A 5 t workshop cart has a flat load deck, 3,000 long and 2,000 wide, made as two identical halves that are joined on the cross centre line; design one half. Measured from the deck's centre, a loose lid of 546 x 1,072 with corner radius 8 lies centred in the deck and needs 2 mm clear all round. The welded grid beneath leaves bays up to 263 mm across. Any bay may carry a steel foot 200 mm square with 14.7 kN. The cart works indoors and people walk round it. The shop's cutting table takes 1,500 x 3,000 mm, and 120 halves are needed a year.

The half measures 1,500 x 2,000, which just fits the table. I laser cut it from S235 plate, which welds readily to the grid.

The foot sets the thickness. On a 263 mm span, as a simply supported strip no wider than the foot, the moment is 14,700 x (263/4 - 200/8) = 599 N m. At 10 mm that gives 180 MPa against a yield of 235; at 8 mm it would be 281.

The lid's opening is shared by both halves, so each has a notch 275 deep and 1,076 wide in its joining edge. The notch's inner corners have radius 10, which keeps the 2 mm gap round the lid's radius of 8 and leaves no sharp corner to start a crack. The two outer corners are rounded by 3 for the people passing. The joining edge stays straight and square for a butt weld from both sides.

The part in CadQuery (millimetres):

```python
"""Deck plate."""

import cadquery as cq

deck_l = 3000
deck_w = 2000
deck_t = 10
rib_t, plate_t = 8, 12
beam_w = 200
drive_y = 845
seat_off = 105  # from the wheel's middle to each bearing
beam_out = drive_y - seat_off - plate_t / 2
beam_in = beam_out - beam_w
hatch_x = 275
hatch_y = beam_in + rib_t / 2
hatch_r = 10

hatch = (
    cq.Workplane("XY")
    .box(hatch_x, 2 * hatch_y, deck_t, centered=(False, True, False))
    .edges("|Z and >X")
    .fillet(hatch_r)
)
deck = (
    cq.Workplane("XY")
    .box(deck_l / 2, deck_w, deck_t, centered=(False, True, False))
    .edges("|Z and >X")
    .fillet(3)
    .cut(hatch)
)

result = deck
```
